A mobile robot's deck stands clear of its frame so that a laser scanner can look out between them. This part holds the deck up at one side.

Requirements:
- Stand between the frame rail's top face and the deck's underside, 67 mm above it.
- Below: a rail of 30 × 30 mm slotted profile, whose core hole suits an M8 thread. An M8 × 16 button-head screw comes up through its 8.2 mm slot, with its head under a lip 1.8 mm thick.
- Above: an M8 × 20 screw through a 1.6 mm washer and the 3 mm deck. Both screws lie on one vertical axis.
- Carry 750 N downward.
- Stay within the rail's 30 mm width.
- 6 a year.

Two coaxial M8 threads, 67 mm apart, are nearly the whole job. The rail's own 30 × 30 profile, in 6063-T6, already has the core hole, so the post is a sawn length, tapped M8 for 20 mm at each end.

The lower screw reaches 16 − 1.8 = 14.2 mm into the post, and the upper one 20 − 1.6 − 3 = 15.4 mm. Neither bottoms in its 20 mm of thread, and 27 mm of untapped core remains between them.

The section has about 292 mm² of metal, so 750 N presses it with 2.6 MPa. A thinner round post would carry that too. But the profile's square end covers the full width of the rail and steadies the post against tipping, and it needs no turning. The saw cut sets the deck's height, so both posts are cut at one stop setting.

The model, in OpenSCAD:

```openscad
// Side post.

$fn = 96;

EPS = 0.01;

CORE = 6.8;
PROFILE = 30;  // 30 x 30 profile of the light series, with slot 8 and a core for M8
SLOT = 8.2;
SLOT_LIP = 1.8;
SLOT_ROOM = 16.5;
SLOT_SHOULDER = 5.75;
SLOT_DEPTH = 9.2;
SLOT_FLOOR = 9.6;
PROFILE_CORNER = 2;
VOID = 4.2;
VOID_CORNER = 0.8;
VOID_AT = 11.6;
CORE_THREAD = 20;
THREAD = 8;
GAP = 67;  // the scanner looks out between frame and deck
CORNERS = [[-1, -1], [1, -1], [1, 1], [-1, 1]];  // front left, front right, rear right, rear left

length = GAP;
both_ends = true;

module rounded_square(size, r) {
    offset(r = r) square(size - 2 * r, center = true);
}

// The slot in the +y side of the profile
module slot() {
    half = PROFILE / 2;
    flank = [
        [SLOT_FLOOR / 2, half - SLOT_DEPTH],
        [SLOT_ROOM / 2, half - SLOT_SHOULDER],
        [SLOT_ROOM / 2, half - SLOT_LIP],
        [SLOT / 2, half - SLOT_LIP],
        [SLOT / 2, half + EPS]
    ];
    polygon(concat(
        flank,
        [for (i = [len(flank) - 1 : -1 : 0]) [-flank[i][0], flank[i][1]]]
    ));
}

module profile_section() {
    difference() {
        rounded_square(PROFILE, PROFILE_CORNER);
        for (a = [0 : 90 : 270]) rotate(a) slot();
        circle(d = CORE);
        for (c = CORNERS) translate(c * VOID_AT) rounded_square(VOID, VOID_CORNER);
    }
}

difference() {
    linear_extrude(length) profile_section();
    for (z = both_ends ? [-EPS, length - CORE_THREAD] : [-EPS])
        translate([0, 0, z]) cylinder(d = THREAD, h = CORE_THREAD + EPS);
}
```
